A wafer chuck has one arm with a moving claw, and this is that arm. It carries the fork on which the wafer rests and lets the claw work through it. Radii count from the spindle's axis, heights from the floor of the hub's channel.

- Hub: channel 10 mm wide and 4.5 mm deep, round inner end at radius 25, open end at 68.5; M3 threads at radii 35 and 55.
- Claw housing below: top face at height 1, radius 70 to 118, M1.6 thread at 111.5.
- Claw and its carrier: 4.8 mm wide, coming up from below. Over their 3 mm stroke they need radius 124 to 142.6.
- Fork: 9 mm wide, underside at height 1 from radius 144 outward, M1.6 thread at 146. It must not twist.
- Wafer: underside at height 7.5.

The fork takes 0.42 N at radius 150. Clean room, alcohol wiping. 300 a year.

The arm has to reach past a claw that comes up through its middle, so it splits round it. A slot 5.2 mm wide runs from radius 121 to 143.9, with 0.2 mm on each side of the claw and 1.3 mm left at full stroke. Two rails, each 2.4 mm wide, carry on to the tip.

Fork and housing both meet the arm at height 1. A straight underside would leave nothing beneath the fork, so from radius 136 it slopes down to a tongue 1.7 mm thick, which takes the fork's screw from below. The arm's end face at radius 144 stops the fork from twisting.

The root is 9.96 mm wide in the 10 mm channel. All screw heads on top are sunk flush, to stay clear of the wafer.

It is milled from 6061-T6 and anodised, for low turning mass. The blade is 3.5 mm deep and sags 0.42 x 80.5³ / (3 x 69,000 x 35.6) = 0.03 mm under its share of the wafer.

CAD program (build123d, mm):

```python
"""Grip arm. Along y; z = 0 on the floor of the hub's channel."""

from build123d import *

SPIDER_TOP_Z = 172.5
CHANNEL_Z = 168
LONG_LOBE = 68.5
CLAW_THREAD = (1.6, 3.9)
GRIP_ARM_NECK = LONG_LOBE + 1
GRIP_ARM_CHAMFER = 0.8
GRIP_ARM_W, GRIP_ARM_ROOT, GRIP_ARM_Z, GRIP_ARM_RAMP = 10, 25, 169, (136, 140)
GRIP_ARM_SCREWS = [(0, 35), (0, 55)]
CLAW_SLOT_W, CLAW_SLOT_YS, CLAW_RECESS_Y, GRIP_TONGUE_Z = 5.2, (121, 143.9), 130, 167.3
HOUSING_SCREW_Y = 111.5
FORK_SCREW_Y = 146
FORK_Y = 144
GRIP_ARM_TIP = FORK_SCREW_Y + 2.4
SLIP = 0.02  # play on each side of the arm's root
CLEAR = {1.6: 1.8, 2: 2.4, 2.5: 2.9, 3: 3.4, 4: 4.5, 6: 6.6}
RECESS = {1.6: 3.3, 2: 4.2, 2.5: 4.8, 3: 6.3, 4: 8}
FLUSH = {1.6: 1.6, 2: 2, 2.5: 2.5, 3: 3}  # counterbores as deep as the head is high
UP = (0, 0, 1)
DOWN = (0, 0, -1)
STANDING = (Align.CENTER, Align.CENTER, Align.MIN)
CUT = Mode.SUBTRACT


def span(size):
    return -size / 2, size / 2


def both_sides(half):
    """An outline from its right half."""
    return half + [(-x, *rest) for x, *rest in reversed(half)]


def at_z(points, z):
    return [(x, y, z) for x, y in points]


def facing(points, way):
    """Places whose z points along way."""
    return [Plane(p, z_dir=way).location for p in points]


def outline(plane, corners):
    """A closed sketch through corners (a, b) or (a, b, radius)."""
    with BuildSketch(plane) as sketch:
        Polygon(*[c[:2] for c in corners], align=None)
        for a, b, *radius in corners:
            if radius:
                fillet(sketch.vertices().sort_by_distance((a, b, 0))[0], radius[0])
    return sketch.sketch


def slab(plane, corners, start, end, mode=Mode.ADD):
    extrude(outline(plane.offset(start), corners), end - start, dir=plane.z_dir, mode=mode)


def block(xs, ys, zs, r=0, mode=Mode.ADD):
    """A box between limits; r rounds its upright edges."""
    slab(Plane.XY, oblong(xs, ys, r), *zs, mode)


def oblong(across, along, r=0):
    return [(across[i], along[k], r)[: 3 if r else 2] for i, k in ((0, 0), (1, 0), (1, 1), (0, 1))]


def drill(points, way, d, depth):
    with Locations(*facing(points, way)):
        Cylinder(d / 2, depth, align=STANDING, mode=CUT)


def counterbore(points, way, m, sunk, depth):
    drill(points, way, RECESS[m], sunk)
    drill(points, way, CLEAR[m], depth)


def top_rim(part):
    return part.faces().sort_by(Axis.Z)[-1].outer_wire().edges()


top, half, under = SPIDER_TOP_Z - CHANNEL_Z, GRIP_ARM_W / 2 - SLIP, GRIP_ARM_Z - CHANNEL_Z
out, tongue = GRIP_ARM_NECK, GRIP_TONGUE_Z - CHANNEL_Z
side = [(out, under), *zip(GRIP_ARM_RAMP, (under, tongue)), (GRIP_ARM_TIP, tongue), (GRIP_ARM_TIP, under), (FORK_Y, under), (FORK_Y, top), (out, top)]
with BuildPart() as arm:
    slab(Plane.YZ, side, -half, half)
    chamfer(top_rim(arm).filter_by(Axis.Y), GRIP_ARM_CHAMFER)
    slab(Plane.XY, both_sides([(half, GRIP_ARM_ROOT + 0.1, 4.9), (half, out)]), 0, top)
    slab(Plane.XY, both_sides([(CLAW_SLOT_W / 2, CLAW_SLOT_YS[0], 2.55), (CLAW_SLOT_W / 2, CLAW_SLOT_YS[1], 1.5)]), tongue, top, CUT)
    block(span(CLAW_SLOT_W), (CLAW_RECESS_Y, FORK_Y), (under, top), mode=CUT)
    counterbore(at_z(GRIP_ARM_SCREWS, top), DOWN, 3, FLUSH[3], top)
    counterbore([(0, HOUSING_SCREW_Y, top)], DOWN, 1.6, FLUSH[1.6], top)
    drill([(0, FORK_SCREW_Y, tongue)], UP, CLEAR[CLAW_THREAD[0]], top)

result = arm.part
```
